If a mower lands on its back, this part alone keeps the 8.2 kg battery pack from falling out: 80 N. A thumb must release it, and it must catch by itself as the pack is lowered. With y to the rear and z up, two bosses for 2.9 mm screws stand at x ±12, y −141.3, with their tops at z 188 mm. The seated pack has a lug 16 mm wide on its front. The lug's flat top is at z 222 and its tip at y −136; below the tip it slopes back to y −128.5 at z 205. From z 249.5 up, the pack's flange reaches forward to y −133.5. Rain gets in. 15,000 a year.

One bent strip can be spring, catch and thumb tab together. I use stainless 301, hard-rolled, 0.6 mm thick and 40 mm wide.

The foot lies on both bosses, and a leg rises beside the pack. A 19 mm wide window in the leg takes the lug. The window's top edge lies square over the lug's flat top with 0.6 mm of play, so a pull on the pack cannot cam it open. The two strips beside the window carry 80 / (2 × 10.5 × 0.6) = 6 MPa. The foot bends more: at most 80 × 7.7 / 2.0 mm³ = 308 MPa, far below the yield of hard 301.

Above the window the leg leans away from the pack and ends in a tab at z 258, y −149.3. The lug's slope slides down this lead-in and pushes the leg aside. To release it, the thumb moves the leg 2.7 mm.

The tab's end lies 15.8 mm ahead of the pack's flange, so that a thumb gets behind it. A tab that ended at z 244 would leave only 7.8 mm. The tab also reaches over the screws' axes, and at the leg's full 40 mm it would stand in the way of a straight driver. So from z 236 up it is only 16 mm wide, and a 6 mm driver passes on each side. Its corners are rounded to 4 mm and the clip's edges are deburred, because a thumb presses there.

The part in FreeCAD (millimetres):

```python
"""Pack clip. The top of its window lies square over the pack's lug, and holds the pack with the mower on its back. With the hood open, a thumb draws its tab forward.

The origin lies under the foot, midway between the screws: x 0, y -141.3, z 188 in the brief. Here x runs to the rear, y along the brief's -x, and z up."""

import math
import FreeCAD as App
import Part
from FreeCAD import Vector

STRIP_T = 0.6
CLIP_Z = 188
CLIP_SCREW_X = 12
LUG_W = 16
LUG = [(-128.5, 205), (-128.5, 222), (-136, 222), (-136, 220)]  # the brief's y, z of the lug on the case's front that the clip's window catches

SIDES = (-1, 1)  # the two signs of y
CLIP_HOLE = 3.2
CLIP_STRIP = [(-7, 0), (8, 0, 3.6), (8, 42, 3.6), (-8, 70)]  # x, z and bend radius along the sheet's outer face
CLIP_W, CLIP_FOOT_R = 40, 2  # the sheet's width; the radius of the foot's corners
CLIP_TAB_W, CLIP_TAB_Z, CLIP_TAB_R = 16, 48, 4  # the tab's width from this height up, so that a driver passes on each side; the radius of its corners. All edges deburred
CLIP_WINDOW = (-LUG_W / 2 - 1.5, LUG_W / 2 + 1.5, 23, LUG[1][1] - CLIP_Z + 0.6)  # y from, to; z from, to
CLIP_WINDOW_R = 1

(foot_x, foot_z), (_, _, bend_r), (bend_x, bend_z, _), (end_x, end_z) = CLIP_STRIP
lean = math.atan2(bend_x - end_x, end_z - bend_z)  # the tab's angle from upright


def ray(angle):
    """The unit vector in the xz plane at this angle from x."""
    return Vector(math.cos(angle), 0, math.sin(angle))


def sheet_side(depth):
    """The points along the sheet at this depth below its outer face: its start, both bends (start, middle, end) and its end."""
    r = bend_r - depth
    low = Vector(bend_x - bend_r, 0, foot_z + bend_r)
    high = Vector(bend_x - bend_r, 0, bend_z - bend_r * math.tan(lean / 2))
    return ([Vector(foot_x, 0, foot_z + depth)]
            + [low + ray(a) * r for a in (-math.pi / 2, -math.pi / 4, 0)]
            + [high + ray(a) * r for a in (0, lean / 2, lean)]
            + [Vector(end_x, 0, end_z) - ray(lean) * depth])


# The bent sheet, drawn up its outer face and back down its inner one
outer, inner = sheet_side(0), sheet_side(STRIP_T)[::-1]
curves = []
for p, following in ((outer, inner), (inner, outer)):
    curves += [
        Part.LineSegment(p[0], p[1]),
        Part.Arc(p[1], p[2], p[3]),
        Part.LineSegment(p[3], p[4]),
        Part.Arc(p[4], p[5], p[6]),
        Part.LineSegment(p[6], p[7]),
        Part.LineSegment(p[7], following[0]),
    ]
profile = Part.Wire([c.toShape() for c in curves])
profile.translate(Vector(0, -CLIP_W / 2, 0))
contact = Part.Face(profile).extrude(Vector(0, CLIP_W, 0))

# The foot's corners
contact = contact.makeFillet(CLIP_FOOT_R, [e for e in contact.Edges if e.Length < 1 and e.CenterOfMass.z < 1])

# The tab
tab = App.Placement(Vector(bend_x, 0, bend_z), App.Rotation(Vector(0, 1, 0), -math.degrees(lean)))  # the tab's rear face: y across, z up its slope
shoulder = (CLIP_TAB_Z - bend_z) / math.cos(lean)  # where the tab narrows, along its slope
reach = CLIP_W / 2 + 1
for y in (-reach, CLIP_TAB_W / 2):
    beside = Part.makeBox(4, reach - CLIP_TAB_W / 2, 40 - shoulder, Vector(-2, y, shoulder))
    contact = contact.cut(beside.transformed(tab.toMatrix()))  # square to the sheet, so that its corners can be rounded
contact = contact.makeFillet(CLIP_TAB_R, [e for e in contact.Edges if e.Length < 1 and e.CenterOfMass.z > CLIP_TAB_Z - 1])  # the tab's corners, at its end and its shoulders

# The screw holes and the window
holes = [Part.makeCylinder(CLIP_HOLE / 2, STRIP_T + 2, Vector(0, s * CLIP_SCREW_X, -1)) for s in SIDES]
y0, y1, z0, z1 = CLIP_WINDOW
window = Part.makeBox(3, y1 - y0, z1 - z0, Vector(bend_x - 2, y0, z0))
window = window.makeFillet(CLIP_WINDOW_R, [e for e in window.Edges if abs(e.Length - 3) < 1e-6])
contact = contact.cut(holes + [window])

result = contact
Part.show(result)
```
